The rear bearing of a small motor, a 6706 of 30 × 37 × 4 mm, can't slide true in the printed base around it, so a bush must give it a seat. With the base's underside as datum, the base is 4 mm thick with a bored 40.04 mm hole; the bearing's lower face stands at 1.8 mm, and under it a wave spring, 34.2 × 36.8 mm and 1 mm high as fitted, presses the outer ring upward with 10 N. The outer ring must be free to slide, the inner ring turns at 1,500 rpm, and the rotor's magnets, 38.2 mm across, begin at 7.4 mm. Indoor use, warm from the motor; ten a year.

A sliding bearing ring needs a round, hard bore that keeps its size when warm. Aluminium 6061-T6 gives that at little weight, and a lathe makes ten without tooling.

The bore is 37.01 mm, so the outer ring slips under the spring's 10 N. At its foot a lip 0.8 mm thick, open to 33.8 mm, carries the spring's full width and stays clear of the turning inner ring. Above the lip the bore is 4.6 mm deep: 1 mm for the spring and 3.6 mm round the bearing.

The outside is 40 mm, which leaves 0.02 mm a side for adhesive. A 42 mm flange rests on the base's upper face, so the spring's push goes into the base and not into the glue. The top is at 5.4 mm, 2 mm below the magnets. The wall is only 1.5 mm, so the bush is bored in a collet, which keeps it round.

The part in build123d (millimetres):

```python
"""Bearing bush. The rear bearing's seat; its lip carries the wave spring"""

from build123d import *

REAR_BEARING = (30, 37, 4)  # 6706-2RS
LEAD_IN = 0.3
BASE_Z = 6  # the base's underside in the whole motor; the bush's own heights start there
SEAM_Z = 10
BUSH_D, BUSH_FLANGE_D, BUSH_H, BUSH_LIP = 40, 42, 5.4, (33.8, 0.8)
BUSH_BORE = REAR_BEARING[1] + 0.01


def rims(builder, *places):
    """The round edges about the piece's axis at each (diameter, height)."""
    circles = builder.edges().filter_by(GeomType.CIRCLE)
    return [e for e in circles for d, z in places
            if abs(2 * e.radius - d) < 1e-3 and (e.arc_center - Vector(0, 0, z)).length < 1e-3]


def half_section(*points):
    """A turned piece's half section, from (diameter, height) corners."""
    with BuildSketch(Plane.XZ) as section:
        Polygon(*[(d / 2, z) for d, z in points], align=None)
    return section.sketch


seam, (lip_d, lip) = SEAM_Z - BASE_Z, BUSH_LIP
with BuildPart() as bush:
    revolve(half_section(
        (lip_d, 0), (BUSH_D, 0), (BUSH_D, seam), (BUSH_FLANGE_D, seam), (BUSH_FLANGE_D, BUSH_H), (BUSH_BORE, BUSH_H),
        (BUSH_BORE, lip), (lip_d, lip)), Axis.Z)
    chamfer(rims(bush, (BUSH_D, 0), (BUSH_BORE, BUSH_H)), LEAD_IN)

result = bush.part
```
